A robot hand needs a hard palm for its fingers to press against. A soft skin, 1.2 mm thick, will be moulded over it.

Coordinates from the wrist's centre: x out of the palm, y toward the thumb, z toward the fingers.
- Metal frame: front face at x −6.5, with 3.2 mm holes at (y, z) = (8, 58), (21, 112) and (−17, 112), reached from behind.
- Finger motors: stand in front of the frame, at most 10 mm wide near z 112, at y 30, 12, −8 and −26.
- Back cover: meets the palm at x −4.
- Wrist collar: ends at z 48. Finger joints begin at z 123.
- Thumb bracket: swings 90° about a line at x 4, y 22, and passes the palm wall between z 63 and 82.

The four fingers press with up to 60 N together. The mould must open straight. 1,000 a year.

The skin needs a stiff base that survives a second moulding, and the fingers need something to press against, so this is an ABS shell with a 1.6 mm wall. Its outside lies 1.2 mm under the finished palm, which is the skin's thickness. It runs from z 48 to 122, just short of the finger joints.

Three bosses carry the grip straight to the frame. They start at 5.4 mm across and stand at the frame's holes, two of them in the gaps between the motors. Tapping screws come from behind, into 2.35 mm cores, so nothing breaks the gripping surface.

The thumb's opening runs from y 13 to the edge and from z 62.5 to 87. It starts 3.5 mm above the parting, which leaves a closed strip along the seam with the back cover. Its sides lean 3° so that the mould halves shut on each other there, and the whole part draws along x.

The model, in CadQuery:

```python
"""Palm shell."""

import math
import cadquery as cq

SEAM, DRAFT, EDGE_DRAFT = 0.1, 0.02, 0.6  # draft as a slope, on edges in degrees
SHUT_DRAFT = 3  # degrees: edges at which the mould's halves shut on each other lean this far


def corner(before, p, after, r):
    """Start, middle and end of the arc that rounds the corner p."""
    a, b = (before - p).normalized(), (after - p).normalized()
    half = a.getAngle(b) / 2
    return (
        p + a * (r / math.tan(half)),
        p + (a + b).normalized() * (r / math.sin(half) - r),
        p + b * (r / math.tan(half)),
    )


def oval(row, depth, draft=DRAFT):
    """A closed section, moved inward by depth; its ends pass the parting."""
    z, front, back, width, front_r, back_r = row
    foot, top = -2 - depth / 2, width - depth
    shift = depth * math.hypot(1, draft)
    p0 = cq.Vector(front - shift - draft * foot, foot)
    p1 = cq.Vector(front - shift - draft * top, top)
    p2 = cq.Vector(back + shift + draft * top, top)
    p3 = cq.Vector(back + shift + draft * foot, foot)
    a0, a1, a2 = corner(p0, p1, p2, front_r - depth)
    b0, b1, b2 = corner(p1, p2, p3, back_r - depth)
    return (
        cq.Workplane("XY", origin=(0, 0, z))
        .moveTo(p0.x, p0.y)
        .lineTo(a0.x, a0.y)
        .threePointArc((a1.x, a1.y), (a2.x, a2.y))
        .lineTo(b0.x, b0.y)
        .threePointArc((b1.x, b1.y), (b2.x, b2.y))
        .lineTo(p3.x, p3.y)
        .close()
        .val()
    )


def post(x, z, y0, y1, d, taper=DRAFT):
    """A round post along y that widens from d at y0."""
    return cq.Workplane(
        obj=cq.Solid.makeCone(
            d / 2, d / 2 + taper * (y1 - y0), y1 - y0, cq.Vector(x, y0, z), cq.Vector(0, 1, 0)
        )
    )


def drafted(x0, x1, z0, z1, y0, y1, r=0, angle=EDGE_DRAFT):
    """A prism along y that narrows by the draft of the covers' edges."""
    sketch = cq.Sketch().rect(z1 - z0, x1 - x0)
    if r:
        sketch = sketch.vertices().fillet(r).reset()
    return (
        cq.Workplane("ZX", origin=((x0 + x1) / 2, y0, (z0 + z1) / 2))
        .placeSketch(sketch)
        .extrude(y1 - y0, taper=angle)
    )


COLLAR_TOP = 48
PALM_PLATE = (-9.5, -6.5)
SWING_AT = (4, 22, 70)
PALM_PARTING = -4
PALM_ROWS = [
    (47, 21.5, -21.5, 25.5, 20.5, 20.5),
    (60, 33, -27.5, 25, 20, 21),
    (73, 38.5, -31, 23, 17, 17),
    (86, 40, -33, 20.5, 14, 13),
    (99, 40, -34.5, 19, 11, 11),
    (112, 40, -36, 17.5, 9, 9),
    (125, 40, -37, 15.5, 8, 8),
]
PALM_SPAN = (COLLAR_TOP, 122)
HAND_WALL = 1.6
SKIN_T = 1.2
PALM_SCREWS = [(8, 58), (21, 112), (-17, 112)]  # they hold the hard shell under the skin, from behind the frame


def palm_body(depth):
    sections = [
        oval((z, -low, -high, deep, r_low, r_high), depth)
        for z, high, low, deep, r_high, r_low in PALM_ROWS
    ]
    return cq.Workplane(obj=cq.Solid.makeLoft(sections))


def thumb_opening():
    """In the palm's frame: room for the swinging bracket."""
    return drafted(
        -50, 9 - SWING_AT[1], SWING_AT[2] - 7.5, SWING_AT[2] + 17, 3.5, 30, r=3, angle=-SHUT_DRAFT
    )


def under_skin(depth):
    return palm_body(SKIN_T + depth)


def make_palm_shell():
    """The hard palm that the fingers press against, and over which the skin is moulded. Three bosses stand on the frame, two of them between the finger motors.
    Here y points out of the palm and starts at the parting, the brief's x -4; x points away from the thumb, so it is the brief's -y; z is the same."""
    seat = PALM_PLATE[1] - PALM_PARTING
    part = (
        under_skin(0)
        .cut(under_skin(HAND_WALL))
        .intersect(drafted(-60, 60, *PALM_SPAN, SEAM, 50))
        .cut(thumb_opening())
    )
    boss_room = under_skin(HAND_WALL / 2)
    hole_room = under_skin(HAND_WALL + 0.2)
    for y, z in PALM_SCREWS:
        part = part.union(post(-y, z, seat, 50, 5.4, DRAFT / 2).intersect(boss_room))
        part = part.cut(post(-y, z, seat - 1, 30, 2.35, -DRAFT / 2).intersect(hole_room))
    return part


result = make_palm_shell()
```
